- Carries a 0.1 kg camera on the roll motor inside a drone's turret.
- Datum: the motor's front face, on the roll axis. It is 40 mm across, with four M2.5 threads at 14.5 mm radius, on the diagonals, and a 12.7 mm bore that passes the camera's cable.
- The camera is 28 mm square. Its back lies 5 mm ahead of the datum, its centre of mass about 35 mm ahead, and M2 threads, 4 mm deep, enter both sides 14 and 30 mm ahead.
- Two fixed posts, 2.5 mm thick, stand 22 mm above and below the axis and reach 5 mm past the datum. The camera must roll ±35° freely and be stopped soon after by these posts.
- A hard landing gives the camera 15 g.
- 25 a year; hidden inside.

At 15 g the camera pulls with 15 N, about 33 mm ahead of the frame's plate. Two side arms, each 10 mm high and 2 mm thick, have 67 mm³ together, so they see 15 x 33 / 67 = 7 MPa. PA12 bears that easily, and printing suits 25 a year.

The plate on the motor is 38 mm across, so it turns between the posts. It is 2 mm thick, which leaves 3 mm to the camera's back, room for the screw heads.

Two small ears reach out to 22.5 mm radius on one side, each 45° from a post. They touch at about 37°, one for each way of rolling, so no separate stop is needed. A bore in the middle lets the cable through along the roll axis, where it only twists.

The model, in FreeCAD:

```python
"""Camera frame. On the roll motor's bell; its two ears meet the stop posts just past the roll's range.

The origin lies on the roll axis, 20 mm ahead of the motor's front face; x points back to the motor, z up."""

import math

import FreeCAD as App
import Part
from FreeCAD import Vector

SIDES = (-1, 1)  # left, right
CLEAR = {2: 2.4, 2.5: 2.9, 3: 3.4}  # clearance holes
GIMBAL_H = 20
GIMBAL_BORE = 12.7
GIMBAL_SCREW_R = 14.5
GIMBAL_HOLES = [(GIMBAL_SCREW_R * math.cos(math.radians(45 + 90 * k)),
                 GIMBAL_SCREW_R * math.sin(math.radians(45 + 90 * k))) for k in range(4)]
FORK_BOSS_R = 19
CRADLE_WEB = 40
CRADLE_EAR_Z = 22
CAMERA = (35, 28)
CAMERA_SCREWS_X = (-10, 6)
CAMERA_FRAME_T, CAMERA_ARM_W, ROLL_EAR_ANGLE = 2, 10, 45
ROLL_BELL = CRADLE_WEB - GIMBAL_H

X = Vector(1, 0, 0)
Y = Vector(0, 1, 0)

side = CAMERA[1] / 2
front = ROLL_BELL - CAMERA_FRAME_T

# Plate with its two ears
frame = Part.makeCylinder(FORK_BOSS_R, CAMERA_FRAME_T, Vector(front, 0, 0), X)
ear_l, ear_w = 8, 4.5
ear_r = CRADLE_EAR_Z - 3.5
straight = ear_l - ear_w
ears = []
for angle in (90 + ROLL_EAR_ANGLE, 270 - ROLL_EAR_ANGLE):
    bar = Part.makeBox(CAMERA_FRAME_T, straight, ear_w, Vector(front, ear_r - straight / 2, -ear_w / 2))
    tip = Part.makeCylinder(ear_w / 2, CAMERA_FRAME_T, Vector(front, ear_r + straight / 2, 0), X)
    for shape in (bar, tip):
        shape.rotate(Vector(0, 0, 0), X, angle)
        ears.append(shape)
frame = frame.multiFuse(ears).removeSplitter()

# Bore and motor screws
frame = frame.cut(Part.makeCylinder(GIMBAL_BORE / 2, CAMERA_FRAME_T + 2, Vector(front - 1, 0, 0), X))
for y, z in GIMBAL_HOLES:
    frame = frame.cut(Part.makeCylinder(CLEAR[2.5] / 2, CAMERA_FRAME_T + 2, Vector(front - 1, y, z), X))

# Camera arms
for s in SIDES:
    y0 = s * (side + CAMERA_FRAME_T / 2) - CAMERA_FRAME_T / 2
    arm = Part.makeBox(ROLL_BELL - 1 - CAMERA_SCREWS_X[0], CAMERA_FRAME_T, CAMERA_ARM_W,
                       Vector(CAMERA_SCREWS_X[0], y0, -CAMERA_ARM_W / 2))
    arm = arm.fuse(Part.makeCylinder(CAMERA_ARM_W / 2, CAMERA_FRAME_T, Vector(CAMERA_SCREWS_X[0], y0, 0), Y))
    for x in CAMERA_SCREWS_X:
        arm = arm.cut(Part.makeCylinder(CLEAR[2] / 2, CAMERA_FRAME_T + 2, Vector(x, y0 - 1, 0), Y))
    frame = frame.fuse(arm).removeSplitter()

result = frame
Part.show(result)
```
